A spray nozzle hangs under a drone's pod on a rubber root, which lets it swing when crop strikes it. The root's flange has to be held against the pod, and that is your part.

The pod's underside is the level tips of its cooling fins. They are 1.1 mm thick, at a pitch of 5 mm, and run parallel to the line through the two screws; a rib 1.5 mm thick crosses them at the nozzle's axis. Round each screw's thread is a solid pad, 10 x 6.5 mm, level with the tips.

From this underside, on the nozzle's axis:
- The rubber flange is 3 mm thick and should work at 2.5 mm. Its outline is a 30 mm disc, crossed by a slot shape 38.4 mm long and 14 mm wide.
- It has two 5.4 mm holes, 28.4 mm apart. Above them the pod has blind M3 threads, 5.8 mm deep.
- Below the flange the rubber goes on as a neck, 22.4 mm across.

Rod and nozzle weigh under 100 g, but are knocked from any side. Spray drips on everything here. There are four nozzles on each of 4,000 drones: 16,000 a year.

If screws bore on rubber alone, they would loosen as it creeps, and the flange could pull out between them. So a stiff plate covers the whole flange, with the same outline, and bears on it all round the neck.

Two posts, 5.4 mm across and 2.5 mm high, pass through the flange's holes and stop on the pod. The screws then tighten on solid plastic, and the rubber is squeezed from 3 to 2.5 mm wherever a fin, the rib or a pad backs it. In the gaps between them it isn't squeezed, but the plate's rim, 3.7 mm wide at its narrowest, still carries it.

The plate is 2.5 mm thick. An M3 x 10 screw passes plate and post, 5 mm in all, and has 5 mm left for the 5.8 mm thread. The middle hole is 22.6 mm, just clear of the neck, so that as much of the flange as possible is held.

Glass-filled nylon is stiff and doesn't corrode under the spray. The plate is moulded flat, parted at the face that meets the rubber, and needs no side cores.

The model, in build123d:

```python
"""Mount plate. Holds the rubber flange all round; its two posts stop on the pod, so that the screws tighten on solid nylon.
z = 0 is the face that meets the rubber, 2.5 below the pod's underside; z points up to the pod."""

import math
from build123d import *

ROD_SCREW_PITCH = 28.4                        # the pod's standard nozzle mount, 2 x M3
MOUNT_SQUEEZED = 2.5
MOUNT_PLATE_T = 2.5
MOUNT_POST_D = 5.4


def tan(angle):
    return math.tan(math.radians(angle))


def peg(d, start, end, draft=0):
    """A round boss or pin of diameter d at start, which narrows by the draft toward its end."""
    way = Vector(end) - Vector(start)
    plane = Plane(start, z_dir=way)
    return Solid.make_cone(d / 2, d / 2 - way.length * tan(draft), way.length, plane) if draft else Solid.make_cylinder(d / 2, way.length, plane)


ROD_SCREWS = [(0, side * ROD_SCREW_PITCH / 2) for side in (1, -1)]


def mount_plan():
    with BuildSketch() as plan:
        Circle(15)
        SlotOverall(ROD_SCREW_PITCH + 10, 14, rotation=90)
    return plan.sketch


with BuildPart() as plate:
    extrude(mount_plan(), amount=-MOUNT_PLATE_T)
    add([peg(MOUNT_POST_D, (*p, 0), (*p, MOUNT_SQUEEZED), 1) for p in ROD_SCREWS])
    Hole(22.6 / 2)
    with Locations(*ROD_SCREWS):
        Hole(3.2 / 2)

result = plate.part
```
